A gripper at the end of a robot arm rolls about its own axis, slowly and without end: 60 degrees a second, 5 Nm rated, 7 Nm peak. This gear sits on the gripper's hollow spindle and is driven by a steel pinion of 16 teeth, module 1, 20 degrees, 8 mm wide, on an axis 29 mm away.

The spindle offers a hexagon, 19.92 mm across flats and 8 mm long, between a 26 mm shoulder and a circlip. The pinion covers the same 8 mm. Screw heads stand 1 mm beyond the circlip's end of that length, so nothing may reach further there.

It runs greased in a closed head. Whatever it weighs, the shoulder lifts at almost 0.9 m. Sixty a year.

Weight decides the material. In 7075 the gear weighs about 20 g, in steel it would be about 55 g. Speed is low and the pinion is the hard partner, so aluminium teeth will do.

The 29 mm centre distance gives 42 teeth. At 7 Nm they carry 7 / 0.021 = 333 N. Over 8 mm of width, with a form factor of 0.40, that is about 104 MPa in bending.

The width fills the hexagon, so shoulder and circlip hold the gear and it stays clear of the screw heads. Its own hexagon is 20 mm across flats, broached, and the teeth are hobbed on the turned blank.

Six 6 mm holes on a 29.5 mm circle take out a little more weight. They leave 2 mm under the tooth roots and 1.75 mm toward the hexagon's flats.

The model, in build123d:

```python
"""Roll gear."""

from math import acos, cos, degrees, dist, pi, radians, sin, tan
from build123d import *

CUT = Mode.SUBTRACT
ADD = Mode.ADD
LEAD = -0.5  # third value of a corner: a radius, or if negative a chamfer; this one is the usual lead-in


def polar(r, angle, x=0.0, y=0.0):
    return x + r * cos(radians(angle)), y + r * sin(radians(angle))


def circle_of(pcd, count, first=0.0, at=(0, 0)):
    return [polar(pcd / 2, first + 360 * k / count, *at) for k in range(count)]


ROLL_TEETH = 42
ROLL_GEAR = [(19.5, 0), (44, 0, LEAD), (44, 8, LEAD), (19.5, 8)]


def segments(points):
    """The lines (a, b) and arcs (a, middle, b) of a closed outline whose corners carry a radius or a chamfer."""
    ends = []
    for k, (x, y, *edge) in enumerate(points):
        if not edge:
            ends.append([(x, y)])
            continue
        corner, size = Vector(x, y), edge[0]
        back, on = ((Vector(*q[:2]) - corner).normalized() for q in (points[k - 1], points[(k + 1) % len(points)]))
        half = acos(back.dot(on)) / 2
        reach = size / tan(half) if size > 0 else -size
        crown = [corner + (back + on).normalized() * (size / sin(half) - size)] if size > 0 else []
        ends.append([(p.X, p.Y) for p in (corner + back * reach, *crown, corner + on * reach)])
    out = []
    for here, following in zip(ends, ends[1:] + ends[:1]):
        out += [tuple(here)] * (len(here) > 1) + [(here[-1], following[0])] * (dist(here[-1], following[0]) > 1e-6)
    return out


def face_of(parts):
    face = Face(Wire([Edge.make_line(*s) if len(s) == 2 else Edge.make_three_point_arc(*s) for s in parts]))
    return face if face.normal_at().Z > 0 else -face


def outline(*points):
    return face_of(segments(points))


def disc(d, at=(0, 0)):
    return Pos(*at) * Face(Wire.make_circle(d / 2))


def hexagon_points(across, turn=0):
    return circle_of(across / cos(pi / 6), 6, turn)


def hexagon(across, turn=0):
    return outline(*hexagon_points(across, turn))


def gear(module, teeth, shift=0.0, backlash=0.08):
    """Involute teeth of 20 degrees, the first on +X; the profile shift is in modules."""
    r, base = module * teeth / 2, module * teeth / 2 * cos(radians(20))
    root, tip, thick = r + (shift - 1.25) * module, r + (shift + 1) * module, module * (pi / 2 + 2 * shift * tan(radians(20))) - backlash
    involute = lambda radius: tan(acos(base / radius)) - acos(base / radius)
    half = lambda radius: degrees(thick / (2 * r) + involute(r) - involute(max(radius, base)))
    foot, parts = max(root, base), []
    for k in range(teeth):
        turn, step = 360 * k / teeth, 360 / teeth
        flank = lambda side, radii: tuple(polar(q, turn + side * half(q)) for q in radii)
        rise = (foot, (foot + tip) / 2, tip)
        parts += [flank(-1, (root, foot))] * (foot > root + 0.01) + [flank(-1, rise), (polar(tip, turn - half(tip)), polar(tip, turn), polar(tip, turn + half(tip))), flank(1, rise[::-1])]
        parts += [flank(1, (foot, root))] * (foot > root + 0.01) + [(polar(root, turn + half(root)), polar(root, turn + step - half(root)))]
    return face_of(parts)


def pad(sketch, z0, z1, plane=Plane.XY, mode=ADD):
    """Extrudes one or several sketches between two heights over a plane."""
    sketches = sketch if isinstance(sketch, list) else [sketch]
    extrude([plane.offset(z0).location * f for s in sketches for f in s.faces()], z1 - z0, dir=plane.z_dir, mode=mode)


def pocket(sketch, z0, z1, plane=Plane.XY):
    pad(sketch, z0, z1, plane, CUT)


def turned(profile, at=((0, 0),), plane=Plane.XY, mode=ADD):
    """Revolves a profile of (diameter, z, edge) about the plane's normal at each point."""
    body = Solid.revolve(Plane.XZ.location * outline(*[(d / 2, *rest) for d, *rest in profile]), 360, Axis.Z)
    add([plane.location * Pos(*p) * body for p in at], mode=mode)


def hole(d, z0, z1, at=((0, 0),), plane=Plane.XY):
    pocket([disc(d, p) for p in at], z0, z1, plane)


def teeth(module, count, z0, z1, shift=0.0):
    """Cuts the gaps of a spur gear into its blank."""
    pocket(disc(module * (count + 6)) - gear(module, count, shift), z0, z1)


with BuildPart() as p:
    turned(ROLL_GEAR)
    teeth(1, ROLL_TEETH, 0, 8)
    pocket(hexagon(20), 0, 8)
    hole(6, 0, 8, circle_of(29.5, 6, 30))

result = p.part
```
